A robot's wrist swings ±115° in a fork and carries the tool's reducer. Two mitre gears inside, 32 mm across and running in grease, turn the drive through a right angle. Datum: the wrist centre; y is the swing axis, −x is toward the tool.
- Swing reducer: output 50 mm across, face at y 27. Six M5 and three 4 mm dowels share a 27 mm circle; the screw heads bear on a 37 mm steel ring inside the body. Peak torque 56 N m, to be carried even if the screws slip.
- Trunnion on the other side: spigot 38 × 5 mm with an O-ring in a groove round it, flange at y −29, four M4 on 52.
- Tool reducer: flange 93 mm, face at x −63, boss 56 × 6, eight M5 on 82.
- Fork: inner faces at y ±51, with 90 mm round bosses standing in to y ±33.
- Grease must be filled and drained, and must not leak at the joints.
- Coolant splashes it. 400 are needed a year.

The body is a small gearbox at the end of a long arm, so it is light: A356, sand cast and then milled. No core is needed, because the two gear bores are machined.

A 38 mm bore from the trunnion side stops at y 22. It takes the steel ring and leaves a 5 mm wall for the swing reducer's screws and dowels. The dowels alone carry 56 / (3 × 0.0135) = 1.4 kN each, which is 69 MPa on a 4 × 5 mm hole. A 36 mm bore from the tool side meets the first and leaves 2 mm round the gear.

The side faces stand at y ±29 and the tool flange is 94 mm across, so both pass the fork with 4 mm to spare. O-ring grooves in the two reducer faces seal those joints; the trunnion's own O-ring seals in the 38 mm bore. M10 × 1 ports at top and bottom fill and drain it.

The model, in CadQuery:

```python
"""Wrist body."""

import math
import cadquery as cq

DRAFT = 1.5
STOCK = 3  # on the machined faces of castings
BLEND = 3  # inside corners of castings
LEAD_IN = 0.5
SEAL_GROOVE = (2.4, 1.15)
MARK_D, MARK_DEPTH, MARK_EDGE = 3, 2, 4  # zero marks, and their distance from the joint's gap
M4_PITCH, M4_CORE, M5_CLEAR = 0.7, 3.3, 5.5
WAVE5_FLANGE, WAVE5_OUT_D, WAVE5_OUT, WAVE5_OUT_PCD = 7, 50, 31, 27
WAVE6_PCD, WAVE6_BOSS_D, WAVE6_BOSS = 82, 56, 6
GREASE_PORT, PORT_PITCH, PORT_THREAD = 10, 1, 11  # M10 x 1, and the depth of its thread
PRONG_SEAT_Y = 51
BODY_R, BODY_Y, BODY_FACE, BODY_FLANGE, BODY_FLANGE_D, BODY_WALL_Y = 33, 29, 63, 10, 94, 22
TRUNNION_PILOT, TRUNNION_PCD = 38, 52
WRIST_PORT_X, J5_SEAL, J6_SEAL = -22, 40, 62  # ports of the mitre gears' chamber, and bores of the O-rings that close it
J5_OUT_Y = PRONG_SEAT_Y + WAVE5_FLANGE - WAVE5_OUT


def turned_y(*corners):
    """Something round about the Y axis, from its half section (radius, y)."""
    return cq.Workplane("XY").polyline(corners).close().revolve(360, (0, 0, 0), (0, 1, 0))


def seal_groove(plane, at, bore):
    inner = bore - 0.9
    outer = inner + 2 * SEAL_GROOVE[0]
    return cq.Workplane(plane, origin=at).circle(outer / 2).circle(inner / 2).extrude(SEAL_GROOVE[1])


# The casting: a round flange and a body, both drafted from the middle plane
back = BODY_FACE - BODY_FLANGE
x0, x1 = -BODY_FACE - STOCK, 1.3 - back
flange = (
    cq.Workplane("XZ")
    .moveTo((x0 + x1) / 2, 0)
    .rect(x1 - x0, 2 * BODY_FLANGE_D)
    .extrude(BODY_FLANGE_D / 2 + 1, taper=DRAFT)
    .mirror("XZ", union=True)
    .intersect(cq.Workplane("YZ").circle(BODY_FLANGE_D / 2).extrude(-BODY_FACE))
)
trunk = (
    cq.Workplane("XZ")
    .moveTo(-back - 2, -BODY_R)
    .lineTo(1, -BODY_R)
    .tangentArcPoint((BODY_R, -1), relative=False)
    .lineTo(BODY_R, 1)
    .tangentArcPoint((1, BODY_R), relative=False)
    .lineTo(-back - 2, BODY_R)
    .close()
    .extrude(BODY_Y, taper=DRAFT)
    .mirror("XZ", union=True)
)
body = (
    flange.union(trunk)
    .edges(
        cq.selectors.BoxSelector(
            (-back - 1, -BODY_Y - 1, -BODY_R - 1), (3 - back, BODY_Y + 1, BODY_R + 1), boundingbox=True
        )
    )
    .fillet(BLEND)
)

# Seat of the swing's drive (J5), with its bolts and dowels
r = WAVE5_OUT_D / 2
wrist = body.cut(
    turned_y((0, BODY_Y), (r + LEAD_IN, BODY_Y), (r, BODY_Y - LEAD_IN), (r, J5_OUT_Y), (0, J5_OUT_Y))
)
j5_face = cq.Workplane("XZ", origin=(0, J5_OUT_Y, 0))
wall = J5_OUT_Y - BODY_WALL_Y
wrist = wrist.cut(j5_face.polarArray(WAVE5_OUT_PCD / 2, 0, 360, 6).circle(M5_CLEAR / 2).extrude(wall))
wrist = wrist.cut(
    cq.Workplane("XZ", origin=(0, J5_OUT_Y, 0)).polarArray(WAVE5_OUT_PCD / 2, 30, 360, 3).circle(4 / 2).extrude(wall)
)

# Bore of the trunnion and its M4 threads
r = TRUNNION_PILOT / 2
wrist = wrist.cut(
    turned_y((0, -BODY_Y), (r + LEAD_IN, -BODY_Y), (r, -BODY_Y + LEAD_IN), (r, BODY_WALL_Y), (0, BODY_WALL_Y))
)
core, deep = M4_CORE / 2, 8 + 3 * M4_PITCH
thread = turned_y((0, 0), (2, 0), (2, 8), (core, 8), (core, deep), (0, deep + 0.6 * core))
offset = TRUNNION_PCD / 2 * math.cos(math.radians(45))
for x in (-offset, offset):
    for z in (-offset, offset):
        wrist = wrist.cut(thread.translate((x, -BODY_Y, z)))

# Seat of the tool's drive (J6) and its M5 threads
r, bore = WAVE6_BOSS_D / 2, TRUNNION_PILOT / 2 - 1
floor = -BODY_FACE + WAVE6_BOSS + 1
wrist = wrist.cut(
    cq.Workplane("XY")
    .polyline(
        [
            (-BODY_FACE, 0),
            (-BODY_FACE, r + LEAD_IN),
            (-BODY_FACE + LEAD_IN, r),
            (floor, r),
            (floor, bore),
            (-4, bore),
            (-4, 0),
        ]
    )
    .close()
    .revolve(360, (0, 0, 0), (1, 0, 0))
)
wrist = wrist.cut(
    cq.Workplane("YZ", origin=(-BODY_FACE, 0, 0))
    .polarArray(WAVE6_PCD / 2, 22.5, 360, 8)
    .circle(5 / 2)
    .extrude(BODY_FLANGE + 2)
)

# O-ring grooves
wrist = wrist.cut(seal_groove("XZ", (0, J5_OUT_Y, 0), J5_SEAL))
wrist = wrist.cut(seal_groove("YZ", (-BODY_FACE, 0, 0), J6_SEAL))

# Ports to fill and to drain
wrist = wrist.cut(
    cq.Workplane("XY", origin=(WRIST_PORT_X, 0, -BODY_R)).circle((GREASE_PORT - PORT_PITCH) / 2).extrude(2 * BODY_R)
)
for side in (-1, 1):
    wrist = wrist.cut(
        cq.Workplane("XY", origin=(WRIST_PORT_X, 0, side * BODY_R))
        .circle(GREASE_PORT / 2)
        .extrude(-side * PORT_THREAD)
    )

# The zero marks of the swing (J5) and of the tool's turn (J6)
r, rim = MARK_D / 2, BODY_FLANGE_D / 2
mark = turned_y((0, rim + 1), (r, rim + 1), (r, rim - MARK_DEPTH), (0, rim - MARK_DEPTH - 0.6 * r)).translate(
    (-BODY_FACE + MARK_EDGE, 0, 0)
)
wrist = wrist.cut(mark).cut(mark.rotate((0, 0, 0), (1, 0, 0), -90))

result = wrist
```
